Passers-by must not reach the temperature setting of an eyewash valve, and dirt must stay out of it. This part closes the opening: an M6 thread, 16 mm deep, in a flat nose end 13.4 mm across. Measured from that end, a lock screw inside stands 7.3 mm deep, or 6.6 mm at the warmest setting, and must not be touched. The part carries no water pressure. An installer takes it off with a spanner now and then. The valve hangs indoors in a damp cabinet, and 4,000 are made a year.

This is a short screw plug, so hexagon bar in brass C360 gives the spanner flats without milling. At 11 mm across flats its corners measure 12.7 mm and stay within the 13.4 mm nose.

The head is 3.5 mm high with its corners chamfered. The shank is 5.5 mm long and ends 1.1 mm short of the lock screw at the warmest setting, so tightening the cover cannot disturb what it protects. A relief 1.85 mm wide and 4.5 mm in diameter under the head lets it seat flat. About 3 mm of full thread remains, enough for a part with no load. The outer face has a 3 mm dimple.

The part in FreeCAD (millimetres):

```python
"""Nose cover."""

import math

import FreeCAD as App
import Part
from FreeCAD import Vector

RELIEF = 1.5
RELIEF_W = 1.85
LOCK_D = 6
COVER_SHANK = 5.5
COVER_AF, COVER_H, DIMPLE_D, DIMPLE_DEEP = 11, 3.5, 3, 1.5


def hexagon(flats, z0, z1):
    r = flats / math.cos(math.pi / 6) / 2
    points = [
        Vector(r * math.cos(i * math.pi / 3), r * math.sin(i * math.pi / 3), z0)
        for i in range(6)
    ]
    face = Part.Face(Part.makePolygon(points + points[:1]))
    return face.extrude(Vector(0, 0, z1 - z0))


# Hexagonal head, its corners turned down at both ends
blank = Part.makeCylinder(COVER_AF / 2 + 1, COVER_H)
rims = [e for e in blank.Edges if isinstance(e.Curve, Part.Circle)]
blank = blank.makeChamfer(1, rims)
# The seam sits at the middle of a flat, so it splits no corner
blank.rotate(Vector(0, 0, 0), Vector(0, 0, 1), 30)
head = hexagon(COVER_AF, 0, COVER_H).common(blank)

# Shank with a relief groove under the head
neck = Part.makeCylinder((LOCK_D - RELIEF) / 2, RELIEF_W, Vector(0, 0, -RELIEF_W))
body = Part.makeCylinder(
    LOCK_D / 2, COVER_SHANK - RELIEF_W - 0.7, Vector(0, 0, -COVER_SHANK + 0.7)
)
tip = Part.makeCone(LOCK_D / 2 - 0.7, LOCK_D / 2, 0.7, Vector(0, 0, -COVER_SHANK))
shank = neck.multiFuse([body, tip])

# Dimple in the top of the head
dimple = Part.makeCone(
    DIMPLE_D / 2 - 0.9, DIMPLE_D / 2, 0.9, Vector(0, 0, COVER_H - DIMPLE_DEEP)
).fuse(
    Part.makeCylinder(
        DIMPLE_D / 2, DIMPLE_DEEP - 0.9, Vector(0, 0, COVER_H - DIMPLE_DEEP + 0.9)
    )
)

result = head.fuse(shank).cut(dimple).removeSplitter()
Part.show(result)
```
